- Job: upper platform of a classroom robot car, carrying the controller, display and main switch above the driver board.
- Datum: middle of the axle in plan; x aft, y right, mm.
- Stands on three M3 posts at (116, -48), (116, 48) and (55, 48).
- Controller posts, M3: (2.2, -13.3), (50.5, -14.5), (17.4, 37.5), (45.4, 37.5).
- Display posts, M3: x 67.5 and 98.5, y ±37.5. Switch, M3: x 105.5, y ±10.
- Below it a heat sink needs air through two channels at y ±6.9, x 70 to 82. A 3 mm screwdriver comes up the left one (y -6.9) to a trimmer at x 77.
- Two 1.4 mm leads rise to the switch near (89, -24).
- A sensor head sweeps a 45 mm radius about (-59, 0).
- Plugs are pushed down with 20 N at x 6 to 11, y -2 to 31.
- Dry rooms; 3,000 a year.

This is a flat plate with many holes, so I laser-cut it from acrylic sheet. Sheet is stocked at 2.5 and 3 mm, and I use 2.5 mm: in 3 mm the switch's 10 mm screws, which also pass 6 mm spacers, would reach only 1 mm into its 1.4 mm of thread. It measures 128 x 103 mm with 5 mm corners. The front edge at x -5.5 stays 8.5 mm clear of the sweeping head. M3 holes are 3.4 mm.

Two vents of 12 x 5 mm lie over the sink's channels, and the left one also passes the screwdriver. A 5 mm hole takes both leads.

The plug load is the weak point. The farthest pin lies 68 mm outside the line through the posts at (116, -48) and (55, 48), so 20 N bends the plate with 1,360 N mm. Along that line about 110 mm of plate is left between the holes, and 1,360 / (110 x 2.5² / 6) = 12 MPa on average in 2.5 mm sheet. The stress gathers at the post at (55, 48) and is several times higher there. The plate therefore needs a finger under it while plugs go in. Of the spare holes, one at (55, -48) can take a fourth post once the driver's supply leads are moved aside.

CAD program (CadQuery, mm):

```python
"""Deck."""

import cadquery as cq

GEARBOX_H = 22.5
TYRE_D = 70
AXLE_Z = TYRE_D / 2
PLATE_T = 5  # extruded sheet, +-0.25 to ISO 7823-2
PLATE_Z = AXLE_Z + GEARBOX_H / 2
TOP = PLATE_Z + PLATE_T
SHORT_POST = 10
TALL_POST = 40
CUT_HOLE = 3.4
PCB = 1.6
DECK_T, DECK_W, DECK_X0, DECK_X1, DECK_R = 2.5, 103, -5.5, 122.5, 5  # the thickness is a stock sheet's
DECK_Z = TOP + TALL_POST
DECK_TOP = DECK_Z + DECK_T
DECK_POSTS = [(116, -48), (116, 48), (55, 48)]
DECK_SPARE = [(118, -35), (118, 35), (101, -31), (101, 31), (7, 45), (7, -36), (55, -48)]
UPPER_Z = DECK_TOP + SHORT_POST  # underside of the controller and the display
ACCESS_D, VENT_L, LEAD_HOLE = 5, 12, (89, -24)  # under the display
SPACER_L = 6
MAIN_SWITCH = cq.Location((105.5, 0, DECK_TOP + SPACER_L), (0, 0, 90))
MAIN_SWITCH_EARS = 20
UNO = cq.Location((53, -28.5, UPPER_Z), (0, 0, 90))
UNO_HOLES = [(15.24, 50.8), (66.04, 7.62), (66.04, 35.56), (13.97, 2.54)]  # the last one's post only bears the board, with no screw in its top
SINK_FINS = (3.4, 10.3)
SINK_CHANNEL = sum(SINK_FINS) / 2
LCD = cq.Location((83, 0, UPPER_Z + PCB), (0, 0, 90))
LCD_HOLES = (75, 31)
LCD_TRIMMER = (-SINK_CHANNEL, 6, -5.7)
SIDES = (-1, 1)


def both_sides(points):
    return [(x, side * y) for x, y in points for side in SIDES]


def place_xy(place, point):
    return (place * cq.Location(point)).toTuple()[0][:2]


def grid(pitches, place):
    return [place_xy(place, (a * pitches[0] / 2, b * pitches[1] / 2, 0)) for a in SIDES for b in SIDES]


LCD_POSTS = grid(LCD_HOLES, LCD)
UNO_POSTS = [place_xy(UNO, (x, y, 0)) for x, y in UNO_HOLES]
MAIN_SWITCH_SCREWS = both_sides([(MAIN_SWITCH.toTuple()[0][0], MAIN_SWITCH_EARS / 2)])
TRIMMER_AT = place_xy(LCD, LCD_TRIMMER)

deck = (
    cq.Workplane("XY")
    .moveTo((DECK_X0 + DECK_X1) / 2, 0)
    .rect(DECK_X1 - DECK_X0, DECK_W)
    .extrude(DECK_T)
    .edges("|Z")
    .fillet(DECK_R)
    .pushPoints([*DECK_POSTS, *DECK_SPARE, *UNO_POSTS, *LCD_POSTS, *MAIN_SWITCH_SCREWS])
    .circle(CUT_HOLE / 2)
    .cutBlind(DECK_T)
    .pushPoints(both_sides([TRIMMER_AT]))  # vents over the heat sink's channels; the left one also reaches the contrast trimmer
    .slot2D(VENT_L, ACCESS_D)
    .cutBlind(DECK_T)
    .pushPoints([LEAD_HOLE])  # for the main switch's leads
    .circle(ACCESS_D / 2)
    .cutBlind(DECK_T)
)

result = deck
```
